The sealed lower body of a robotic lawn mower (IP45, 30,000 a year) carries every other unit, and a tail grip that takes a 250 N rearward pull. From the ground under the axle (y rearward, z up) it meets a cover at z 154, with a lip that reaches 10 mm down inside the walls; drive flanges at x ±121, z 100 (45.8 mm spigots, screws on a 48 mm square); the cutter drum at y −150, z 100 (four screws on 110 mm), with a 76 mm cup passing below and a guard rising to z 84, whose comb rings the blades down to 5 mm below their cut, itself set from z 25 to 55; caster brackets at x ±70, y −295, z 96 (screws 42 mm apart); a 100 × 42 × 76 mm battery from below at y 53, its hatch at z 56; circuit boards at z 99 and 137; and a height latch, switch, vent and charging socket. Side access to the blades, 90 mm from the drum's axis, must be blocked.

One moulding sets the places of drives, cutter and casters, and has no joints of its own to leak. PP-GF30 is stiff, cheap for a part this size, and takes up almost no water. Walls are 3.5 mm with 1° of draft.

The floor follows what lies under it: z 96 over the casters, 84 over the guard at its highest, and 56 at the rear, where drives and battery need depth. The battery's bay is a pocket pushed up from below, so the pack changes without opening the cover.

The rim has a groove 4.2 × 2.5 mm for a seal. All 14 cover screws stand outside it, so their holes need no sealing.

The grip is a hood open downward, with a lip about 3 mm thick. At 250 N, 8 mm below its roof, the lip bends at about 15 MPa. Fences 140 mm long reach down to z 35 beside the blades. Alone they don't block the side: at their foot they are 110 mm long against a blade circle of 180 mm, and at the lowest cut the blades run 10 mm below them. The guard's comb must close the rest. Its gaps of about 11 mm stop a 12 mm finger, but not a small child's of about 8 mm, which could reach the blades 13 mm in. So the mower must never run without the comb, or with children near.

Slides form the drive pads, the grip's top and the charging socket's hole.

The model, in FreeCAD:

```python
"""Tub."""

import math
import FreeCAD as App
import Part
from FreeCAD import Vector

WALL, THICK = 3.0, 3.5  # of the grip and the latch's arm, and of the tub's walls
DRAFT = 1.0
AXLE_Z = 100
TUB_X, TUB_Y, TUB_R, RIM_Z = 112, (-328, 96), (55, 16), 154
FLOOR_REAR, FLOOR_MID, FLOOR_FRONT, STEPS_Y = 56, 84, 96, (-238, -44)
COVER_LIP = 10
SEAL_GROOVE = (4.2, 2.5)
COVER_SCREWS = [(52, -338), (122, -268), (122, -190), (122, -115), (122, -43), (122, 43), (62, 106)]
COVER_BOSS, RIM_T, GUSSET = (9, 16), 5.3, (3, 32)
HANDLE_W, HANDLE_Y, HANDLE_Z = 104, 131, (92, 116)
GUARD_X, GUARD_L, GUARD_Z = 108.8, 140, 35
PANEL = 1.8  # the tub's wall where a part snaps in
BATTERY, BAY_Y, BAY_LEDGE, BAY_MOUTH = (100, 42, 76), 53, 63, (132, 46.5)  # ten 18650 cells upright under the contacts
BAY_TOP = BAY_LEDGE + BATTERY[2] + 2
PACK_SOCKET = (22, 14, 12)
STRAP_HOLES = 117
HATCH_SCREWS = [(x, y) for x in (-70, 0, 70) for y in (-31.5, 31.5)]
SWITCH_AT, VENT_AT, CHARGE_AT, LEAD_AT = (93, 55), (-93, 55), (-131, 125), (25, BAY_Y)
SWITCH_HOLE = (13, 19.4)  # cut-out of a 19 x 13 rocker in a panel of 1.25 to 2
PAD_X = 121
FLANGE_SCREWS = 48
PAD_BORE = 46.2
CUTTER_Y = -150
CUP_R = 38
DRUM_R = 41.3
DRUM_FLANGE = 100
DRUM_PCD = 110
LATCH_Y, LATCH_X, LATCH_H, LATCH_SWING, LATCH_SCREWS = -41, (-45, 24), 14, 6, [(-53, -32), (-69, -32)]
LATCH_ROOT, LATCH_STOP_X = LATCH_X[0] + 1, 12  # where its arm begins to bend, and the rib that ends its swing
CASTER_AT = (70, -295)
BRACKET_Z = 93
BRACKET_H = 22
BRACKET_SCREWS = 42
TOWER_TOP = 131.5
CARRIER_FEET, CARRIER_SEAT = (78, -82), 99
FRONT_Y = -284
FRONT_Z = 137
FRONT_HOLES = [(36, 0)]
PILOT = 3.3
SMALL_PILOT = 2.3


def tan(degrees):
    return math.tan(math.radians(degrees))


def polar(radius, degrees):
    return radius * math.cos(math.radians(degrees)), radius * math.sin(math.radians(degrees))


def both_sides(points):
    return [(side * x, *rest) for x, *rest in points for side in ((1, -1) if x else (1,))]


def side_prism(points, x0, x1):
    corners = [Vector(x0, y, z) for y, z in points]
    return Part.Face(Part.makePolygon(corners + corners[:1])).extrude(Vector(x1 - x0, 0, 0))


def around(radius, count, start=0, at=(0, 0)):
    return [tuple(a + b for a, b in zip(at, polar(radius, start + 360 * k / count))) for k in range(count)]


CENTRE = [(0, 0)]


def rounded(width, length, radius=0, at=CENTRE):
    """Plans of rectangles. A plan lists its corners as (x, y, radius), counterclockwise."""
    signs = ((-1, -1), (1, -1), (1, 1), (-1, 1))
    return [[(x + i * width / 2, y + j * length / 2, radius) for i, j in signs] for x, y in at]


def spokes(inner, outer, width, count, start=0, at=(0, 0)):
    plans = []
    for k in range(count):
        c, s = polar(1, start + 360 * k / count)
        corners = ((inner, -width / 2), (outer, -width / 2), (outer, width / 2), (inner, width / 2))
        plans.append([(at[0] + r * c - t * s, at[1] + r * s + t * c, 0) for r, t in corners])
    return plans


def outline(plan, out, z):
    """The wire of a convex plan at the height z, with its sides moved outward by out."""
    points = [Vector(x, y, z) for x, y, radius in plan]
    count = len(points)
    bends = []
    for k, point in enumerate(points):
        before = (point - points[k - 1]).normalize()
        after = (points[(k + 1) % count] - point).normalize()
        n1, n2 = Vector(before.y, -before.x, 0), Vector(after.y, -after.x, 0)
        spread = 1 + n1.dot(n2)
        corner = point + (n1 + n2) * (out / spread)
        radius = plan[k][2] + out if plan[k][2] else 0
        reach = radius * n1.cross(n2).z / spread
        start, end = corner - before * reach, corner + after * reach
        middle = start + ((n1 + n2).normalize() - n1) * radius
        bends.append((start, middle, end))
    edges = []
    for k, (start, middle, end) in enumerate(bends):
        if plan[k][2]:
            edges.append(Part.Arc(start, middle, end).toShape())
        edges.append(Part.LineSegment(end, bends[(k + 1) % count][0]).toShape())
    return Part.Wire(edges)


def draw(plans, root, tip, draft=0.5):
    """Extrudes plans from the height root to the height tip, narrowing by their draft."""
    out = -abs(tip - root) * tan(draft)
    return [Part.makeLoft([outline(plan, 0, root), outline(plan, out, tip)], True, True) for plan in plans]


def pins(at, d, root, tip, draft=0.5, turns=()):
    """Round bosses, d across at their root and narrower toward their tip. Turns can hide their seams in a wall."""
    high = abs(tip - root)
    way = Vector(0, 0, 1 if tip > root else -1)
    bosses = []
    for k, (x, y) in enumerate(at):
        foot = Vector(x, y, root)
        if draft:
            boss = Part.makeCone(d / 2, d / 2 - high * tan(draft), high, foot, way)
        else:
            boss = Part.makeCylinder(d / 2, high, foot, way)
        if turns:
            boss.rotate(foot, Vector(0, 0, 1), turns[k])
        bosses.append(boss)
    return bosses


def holes(at, d, mouth, floor, draft=0):
    return pins(at, d, mouth, floor, draft)


def pilots(at, d, mouth, floor):
    """Cored holes for screws that form their own thread, d across at half their depth."""
    return holes(at, d + abs(floor - mouth) * tan(0.6), mouth, floor, 0.6)


def trim(shape, origin, away):
    """Cuts off what lies beyond the plane through origin, on the side that away points to."""
    block = Part.makeBox(600, 600, 300, Vector(-300, -300, 0))
    place = App.Placement(Vector(*origin), App.Rotation(Vector(0, 0, 1), Vector(*away)))
    return shape.cut(block.transformed(place.toMatrix()))


def tub_plan(out=0.0):
    x, front, rear = TUB_X + out, TUB_Y[0] - out, TUB_Y[1] + out
    r_front, r_rear = (radius + out for radius in TUB_R)
    return [[(-x, front, r_front), (x, front, r_front), (x, rear, r_rear), (-x, rear, r_rear)]]


def caster_screws():
    return both_sides([(CASTER_AT[0] + side * BRACKET_SCREWS / 2, CASTER_AT[1]) for side in (1, -1)])


def front_screws():
    return [(x, FRONT_Y + y) for x, y in both_sides(FRONT_HOLES)]


def drum_screws():
    return around(DRUM_PCD / 2, 4, 0, (0, CUTTER_Y))


def hatch_screws():
    return [(x, BAY_Y + y) for x, y in HATCH_SCREWS]


def tub_body(wall=0.0):
    """The tub with its stepped floor, the battery bay, the casters' towers and the front board's pillars."""
    (front, rear), bay = STEPS_Y, [(0, BAY_Y)]
    body = draw(tub_plan(-wall), RIM_Z, FLOOR_REAR + wall, DRAFT)[0]
    steps = [(-400, FLOOR_FRONT), (front - 2, FLOOR_FRONT), (front + 2, FLOOR_MID), (rear - 2, FLOOR_MID), (rear + 2, FLOOR_REAR - 1), (rear + 2, 0), (-400, 0)]
    body = body.cut(side_prism([(y + 0.8 * wall, z + wall) for y, z in steps], -150, 150))
    body = body.cut(draw(rounded(BAY_MOUTH[0] + 2 * wall, BAY_MOUTH[1] + 2 * wall, 3 + wall, bay), FLOOR_REAR, BAY_LEDGE + wall, DRAFT))
    body = body.cut(draw(rounded(BATTERY[0] + 3.6 + 2 * wall, BATTERY[1] + 3.6 + 2 * wall, 3 + wall, bay), BAY_LEDGE, BAY_TOP + wall, DRAFT))
    body = body.cut(holes(both_sides([CASTER_AT]), 28.6 + 2 * wall, FLOOR_FRONT, BRACKET_Z + BRACKET_H + 0.3 + wall, 0.5))
    body = body.cut(holes(both_sides([CASTER_AT]), 18.4 + 2 * wall, FLOOR_FRONT, TOWER_TOP + wall, 0.5))
    body = body.cut(holes(front_screws(), 8 + 2 * wall, FLOOR_FRONT, FRONT_Z - 13 + wall, DRAFT))
    return body.removeSplitter()


def axle_frame(side):
    """z runs outward along the axle from the middle of the mower."""
    return App.Placement(Vector(0, 0, AXLE_Z), App.Rotation(Vector(0, 1, 0), 90 * side))


def flange_screws():
    return around(FLANGE_SCREWS / math.sqrt(2), 4, 45)


def drive_pad():
    pad = pins(CENTRE, PAD_BORE + 8.8, TUB_X - 2.5, PAD_X)[0]
    return pad.fuse([
        *pins(flange_screws(), 9.4, TUB_X - 2.5, PAD_X),
        *draw(spokes(26, 32, 2.4, 4, 45), TUB_X - 2.5, PAD_X - 1, 1),
    ]).removeSplitter()


def drive_bores():
    return Part.makeCompound([
        *pins(CENTRE, PAD_BORE + 0.1, PAD_X, TUB_X - 8),
        *pins(flange_screws(), PILOT + 0.1, PAD_X, PAD_X - 10, 0.6),
    ])


def cover_lug():
    """A boss of the cover, with +x away from the wall: a flared pad joins it to the rim, and a gusset to the wall."""
    (d, deep), (thick, down), reach = COVER_BOSS, GUSSET, COVER_SCREWS[1][0] - TUB_X
    gusset = draw(rounded(reach + 2, thick, 0, [(-reach / 2 - 1, 0)]), RIM_Z, RIM_Z - down)[0]
    gusset = trim(gusset, (-d / 2, 0, RIM_Z - deep), (down - deep, 0, d / 2 - reach - 1.5))
    pad = [(-d / 2, -d + 1, 0), (2, 1 - d / 2, 0), (2, d / 2 - 1, 0), (-d / 2, d - 1, 0)]
    return gusset.fuse([
        *draw([pad], RIM_Z, RIM_Z - RIM_T, DRAFT),
        *pins(CENTRE, d, RIM_Z, RIM_Z - deep),
    ]).removeSplitter()


def cover_lug_places():
    places = []
    for x, y in both_sides(COVER_SCREWS):
        angle = (0 if x > 0 else 180) if abs(x) > TUB_X else math.copysign(90, y)
        places.append(App.Placement(Vector(x, y, 0), App.Rotation(Vector(0, 0, 1), angle)))
    return places


def handle(wall=0.0):
    """The carrying handle at the tub's tail: a hood that is open below. With a wall, the room for the fingers."""
    (low, high), root = HANDLE_Z, TUB_Y[1] - 12
    hood = draw(rounded(HANDLE_W - 2 * wall, HANDLE_Y - root - 2 * wall, 7 - wall, [(0, (HANDLE_Y + root) / 2)]), high + 1, low - wall, 0.6 if not wall else -0.6)[0]
    hood = trim(hood, (0, TUB_Y[1], high - wall), (0, tan(2), 1))
    if wall:
        hood = hood.cut(tub_body())
    return hood


def side_guards():
    """A fence on each side of the cutter against hands and feet, sloped at both ends to ride over the lawn."""
    guards = Part.makeCompound(draw(rounded(THICK, GUARD_L, 0, both_sides([(GUARD_X, CUTTER_Y)])), FLOOR_MID + 1, GUARD_Z))
    for way in (1, -1):
        guards = trim(guards, (0, CUTTER_Y + way * (GUARD_L / 2 - 15), GUARD_Z), (0, way, -1))
    return guards


CHARGE_FACE = Vector((RIM_Z - CHARGE_AT[1]) * tan(DRAFT) - TUB_X, *CHARGE_AT)


def charge_hole():
    return Part.makeCylinder(4.15, 60, CHARGE_FACE + Vector(THICK + 1, 0, 0), Vector(-1, 0, 0))


cutter, wide, deep = [(0, CUTTER_Y)], *SEAL_GROOVE
tub = tub_body()

# Rim with the seal's groove, and the cover's bosses outside the seal
lug = cover_lug()
tub = tub.fuse([
    *draw(tub_plan(wide + 2.2), RIM_Z, RIM_Z - RIM_T, DRAFT),
    *[lug.transformed(place.toMatrix()) for place in cover_lug_places()],
]).removeSplitter()
tub = tub.fuse([handle(), side_guards()]).removeSplitter()
tub = tub.cut([tub_body(THICK), handle(WALL), charge_hole()]).removeSplitter()
groove = draw(tub_plan(wide), RIM_Z - deep, RIM_Z, 0)[0].cut(draw(tub_plan(), RIM_Z - deep, RIM_Z, 0)[0])
tub = tub.cut(groove)
tub = tub.cut(pilots(both_sides(COVER_SCREWS), PILOT, RIM_Z, RIM_Z - 14)).removeSplitter()

# Collar for the drum, with ribs to the walls
floor = FLOOR_MID + THICK
ribs = draw(spokes(47, 76, 2, 8, 22.5, (0, CUTTER_Y)), floor - 1, floor + 8, 1)
ribs += draw(rounded(2 * TUB_X - 5, 2, 0, [(0, CUTTER_Y)]), floor - 1, floor + 8, 1)
for y, low in ((-250, FLOOR_FRONT), (-200, FLOOR_MID), (CUTTER_Y, FLOOR_MID), (BAY_Y, FLOOR_REAR)):
    ribs += draw(rounded(6.4, 2.8, 0, both_sides([(TUB_X - 5.2, y)])), low + 2, RIM_Z - COVER_LIP - 2)
tub = tub.fuse([
    *ribs,
    *pins(cutter, 2 * DRUM_R + 15, floor - 1, DRUM_FLANGE),
    *pins(drum_screws(), 9.4, floor - 1, DRUM_FLANGE),
]).removeSplitter()
tub = tub.cut(holes(cutter, 2 * DRUM_R + 6.8, DRUM_FLANGE, floor, 0.5))
tub = tub.cut(holes(cutter, 2 * DRUM_R + 11.4, DRUM_FLANGE, DRUM_FLANGE - 1.55))
tub = tub.cut(holes(cutter, 2 * CUP_R + 0.4, floor, FLOOR_MID))
tub = tub.cut(pilots(drum_screws(), PILOT, DRUM_FLANGE, floor + 0.5)).removeSplitter()

# Seats of the boards and the casters
tub = tub.fuse([
    *pins(both_sides([CARRIER_FEET]), 9, floor - 1, CARRIER_SEAT),
    *pins(front_screws(), 6.6, FRONT_Z - 11, FRONT_Z),
    *pins(both_sides([(CASTER_AT[0], CASTER_AT[1] - 7)]), 3, TOWER_TOP + 2, FRONT_Z, 2),
    *pins(caster_screws(), 9, FLOOR_FRONT + 1, FLOOR_FRONT + 13.5, turns=(180, 0, 0, 180)),
]).removeSplitter()
tub = tub.cut([
    *pilots(both_sides([CARRIER_FEET]), PILOT, CARRIER_SEAT, floor),
    *pilots(front_screws(), SMALL_PILOT, FRONT_Z, FRONT_Z - 10),
    *pilots(caster_screws(), PILOT, FLOOR_FRONT, FLOOR_FRONT + 11),
]).removeSplitter()

# Height latch, battery strap, hatch inserts, vent, switch and the battery's socket
swung = LATCH_Y + WALL / 2 + (LATCH_STOP_X + 1.2 - LATCH_ROOT) * tan(LATCH_SWING)
strap = both_sides([(STRAP_HOLES / 2, BAY_Y)])
tub = tub.fuse([
    *pins(LATCH_SCREWS, 9, FLOOR_REAR + 1, FLOOR_REAR + 13.5),
    *draw(rounded(2.4, 12, 0, [(LATCH_STOP_X, swung + 6)]), FLOOR_REAR + 1, FLOOR_REAR - LATCH_H / 2),
    *pins(strap, 9, BAY_LEDGE + 1, BAY_LEDGE + 15.5, turns=(180, 0)),
    *pins(hatch_screws(), 10.4, FLOOR_REAR + 1, FLOOR_REAR + 12),
]).removeSplitter()
tub = tub.cut([
    *pilots(LATCH_SCREWS, PILOT, FLOOR_REAR, FLOOR_REAR + 11),
    *pilots(strap, PILOT, BAY_LEDGE, BAY_LEDGE + 13),
    *holes(hatch_screws(), 5, FLOOR_REAR, FLOOR_REAR + 9.5),
    *holes([VENT_AT], 12, FLOOR_REAR, FLOOR_REAR + THICK),
])
for at, (w, l), z in ((SWITCH_AT, SWITCH_HOLE, FLOOR_REAR), (LEAD_AT, PACK_SOCKET[:2], BAY_TOP)):
    tub = tub.cut(draw(rounded(w, l, 0, [at]), z, z + THICK, 0))
    tub = tub.cut(draw(rounded(w + 5, l + 5, 2, [at]), z + PANEL, z + THICK, -30))
tub = tub.removeSplitter()

# Pads of the wheel drives
frames = [axle_frame(side).toMatrix() for side in (1, -1)]
tub = tub.fuse([drive_pad().transformed(frame) for frame in frames]).removeSplitter()
for frame in frames:
    tub = tub.cut(drive_bores().transformed(frame))

result = tub.removeSplitter()
Part.show(result)
```
